In each of a pump's six stages a loose PTFE wear ring, 66 mm outside, lies in a sheet cup, and this part keeps it there while letting it float and be renewed. Heights count from the cup's underside: the wear ring's top is at 5.3 mm, and four windows at 90° spacing, each 9 mm wide and 1.2 mm high, have their sills at 5.6 mm. The cup is 68.4 mm inside with a 0.8 mm wall, and an impeller neck of 56 mm turns through the middle. Water pressure holds the wear ring down in service, so only handling and standstill load the part; it lives in water at 90 °C, and 36,000 are used a year.

The load is tiny, so the task is a part that snaps in, stays in and comes out again. I make it a flat split ring with four tongues that spring into the windows. At 36,000 a year, one press stroke from hard 301 strip gives the whole shape.

The ring is 68 mm outside and 60 mm inside. It overlaps the wear ring by 3 mm and clears the turning neck by 2 mm. The tongues reach 70 mm across, flush with the cup's outside. Their square corners stand a little further out, at 2 × √(35² + 3²) = 70.26 mm. To enter the 68.4 mm bore the ring must therefore shrink by 1.9 mm, which closes the split by π × 1.9 = 6 mm. The 16° split gives 8.4 mm at the bore. Even pinched fully shut, the ring sees about 8.4 × 193,000 × 4/(3π × 32²) = 670 MPa, and springs back.

At 0.8 mm thick it fits the 1.2 mm windows loosely. Its underside stays 0.3 mm above the wear ring, which can therefore float.

The model, in CadQuery:

```python
"""Neck retainer. A split ring whose tongues spring into the cup's windows; the wear ring floats under it, and can be renewed.

Its underside is z = 0, which lies 5.6 above the cup's underside."""

import math

import cadquery as cq

NECK_SHEET = 0.8
NECK_CUP_D = 70
RETAINER_D = 68
RETAINER_BORE = 60
RETAINER_SPLIT = (37, 53)
TONGUES = 4
TONGUE_W = 6


def polar(radius, angle):
    return radius * math.cos(math.radians(angle)), radius * math.sin(math.radians(angle))


def sector(inner, outer, start, end):
    """A piece of a ring, between two radii and two angles."""
    middle = (start + end) / 2
    return (
        cq.Workplane("XY")
        .moveTo(*polar(outer, start))
        .threePointArc(polar(outer, middle), polar(outer, end))
        .lineTo(*polar(inner, end))
        .threePointArc(polar(inner, middle), polar(inner, start))
        .close()
    )


tongues = (
    cq.Workplane("XY")
    .polarArray(RETAINER_D / 2, 0, 360, TONGUES)
    .rect(NECK_CUP_D - RETAINER_D, TONGUE_W)
    .extrude(NECK_SHEET)
)

retainer = (
    sector(RETAINER_BORE / 2, RETAINER_D / 2, RETAINER_SPLIT[1], RETAINER_SPLIT[0] + 360)
    .extrude(NECK_SHEET)
    .union(tongues)
)

result = retainer
```
